When the main breaker of our panelboard clears a 10 kA fault, hot gas leaves it beside its live line terminals. An earthed steel guard lies just in front. We need insulation on the back of that guard, so that the gas can't start an arc to the steel.

Take the middle of the breaker's top end as datum. The two terminals lie in pockets 26 mm wide, centred 35 mm to each side and reaching 21.5 mm down from that end. The vents open at the bottom of the pockets and blow upward. The pockets' walls come within 0.8 mm of the guard.

The guard is flat up to 26.3 mm above the datum, where it bends. Its main window starts 65.5 mm below, and the nearest posts leave 91.5 mm free to each side. Make 5,000 a year, for rooms up to 40 °C.

Only 0.8 mm is free between guard and breaker, so this has to be a thin flat sheet. I use vulcanised fibre 0.5 mm thick, which leaves 0.3 mm. Fibre insulates and stands a short arc without melting. It is cut on a steel-rule die and glued to the guard.

The sheet is 120 mm wide. The pockets' outer edges lie 48 mm from the middle, so it covers 12 mm more on each side. It is 55 mm high: 30 mm of that lies below the breaker's end, past the bottom of the pockets, and 25 mm above it, where the gas blows out. That stops 1.3 mm short of the guard's bend, so the sheet lies flat. The corners are rounded to 3 mm.

The model, in CadQuery:

```python
"""Arc liner. Glued to the back of the steel guard, over the main breaker's line terminals and vents.

The origin is the middle of the face toward the breaker, 2.5 mm below the breaker's top end; Y points up and Z toward the guard.
"""

import cadquery as cq

LINER_W = 120
LINER_H = 55
LINER_T = 0.5

result = (
    cq.Workplane("XY")
    .box(LINER_W, LINER_H, LINER_T, centered=(True, True, False))
    .edges("|Z")
    .fillet(3)
)
```
